Behind a robot's elbow is a large opening through which a motor, a gear case and cable couplers are fitted and serviced. Close it against dust with something one person can take off in a minute. The opening lies in a flat machined face. From the centre of its small end it lies within a 43 mm radius there and a 78 mm radius centred 98 mm further up, joined by straight lines. M4 threads, 10 mm deep, stand on the centre line at −32 and 167 mm, and at 84 mm up, 68 mm to either side. Nothing inside stands out past the face. The elbow swings fast but the part carries only itself. Volume: 200 a year.

The opening is big and the load small, so weight and looks decide. ABS, injection moulded and painted, makes a light shell in one shot.

Its rim follows the opening 5 mm further out: 48 and 83 mm radii, 229 mm long and 166 mm wide overall. A flat lid of that size in 3 mm plastic would drum and bow, so it is crowned to 36 mm. The crown only ever narrows from the rim upward, so a plain two-part mould opens without slides.

Four M4 screws are enough. Their heads sit in 8 mm wells, which widen upward by 1° for release, on a 4 mm floor; a 12 mm screw then has 8 mm in the metal. The wells' walls are 1.8 mm thick and blended into the shell, to avoid heavy lumps that would sink.

The part in FreeCAD (millimetres):

```python
"""Elbow cap. z = 0 is the machined face, and x runs up along it; the centre of the opening's small end lies at x = 88, y = 0."""

import math
import FreeCAD as App
import Part
from FreeCAD import Vector

CLEAR = {3: 3.4, 4: 4.5, 5: 5.5, 6: 6.6, 8: 9, 10: 11, 12: 13.5, 16: 18}
SINK = {3: 6.5, 4: 8, 5: 10, 6: 11, 8: 15, 10: 18, 12: 20, 16: 26}


def polar(r, angle):
    return r * math.cos(math.radians(angle)), r * math.sin(math.radians(angle))


COVER_WALL, COVER_FLOOR, MOULD_DRAFT = 3, 4, 1  # of the moulded covers; the floor lies under their screws' heads
BOSS_WALL = 1.8
CAP, CAP_H, CAP_PEAK = [(88, 0, 48), (186, 0, 83)], 36, 172  # circles that the rear cap is drawn round; its height, and where
CAP_SCREWS = [(56, 0), (172, 68), (172, -68), (255, 0)]


def round_about(circles, z):
    """A band laid anticlockwise round circles (x, y, r), at height z."""
    circles = [(Vector(x, y, z), r) for x, y, r in circles]
    pairs = list(zip(circles, circles[1:] + circles[:1]))
    ways = [math.degrees(math.atan2((q - p).y, (q - p).x) - math.acos((r - s) / (q - p).Length)) for (p, r), (q, s) in pairs]
    edges = []
    for ((p, r), (q, s)), before, way in zip(pairs, ways[-1:] + ways[:-1], ways):
        a, b, c = [p + Vector(*polar(r, before + f * ((way - before) % 360))) for f in (0, 0.5, 1)]
        edges.append(Part.Arc(a, b, c).toShape())
        edges.append(Part.LineSegment(c, q + Vector(*polar(s, way))).toShape())
    return Part.Wire(edges)


def funnel(d, floor, x, y):
    """Widens upward, by the mould's draft."""
    height = 100 - floor
    return Part.makeCone(d / 2, d / 2 + height * math.tan(math.radians(MOULD_DRAFT)), height, Vector(x, y, floor))


def screw_wells(cover, spots, m):
    """In the bosses, for the screws' heads."""
    for x, y in spots:
        cover = cover.cut(funnel(SINK[m], COVER_FLOOR, x, y))
        cover = cover.cut(Part.makeCylinder(CLEAR[m] / 2, COVER_FLOOR + 1, Vector(x, y, -1)))
    return cover


def cover_room(dome, spots, m):
    """The hollow of a cover, blended into its bosses."""
    room = dome(COVER_WALL)
    d = SINK[m] + 2 * BOSS_WALL
    for x, y in spots:
        room = room.cut(funnel(d, 0, x, y))
        rim = [e for e in room.Edges
               if all(v.Z > COVER_FLOOR and math.hypot(v.X - x, v.Y - y) < d / 2 + 1 for v in e.Vertexes)]
        room = room.makeFillet(BOSS_WALL / 2, rim)
    return room


def cap_dome(wall):
    rows = [(0, 1), (0.25, 0.975), (0.5, 0.91), (0.7, 0.8), (0.85, 0.65), (0.95, 0.46), (1, 0.22)]  # shares of the height and of the radii
    wires = [round_about([(u + (CAP_PEAK - u) * f * f / 2, v, share * (r - wall)) for u, v, r in CAP], f * (CAP_H - wall))
             for f, share in rows]
    return Part.makeLoft(wires, True, False, False, 8)


dome = cap_dome
spots = CAP_SCREWS
m = 4

cover = dome(0).cut(cover_room(dome, spots, m))
cover = screw_wells(cover, spots, m)

result = cover
Part.show(result)
```
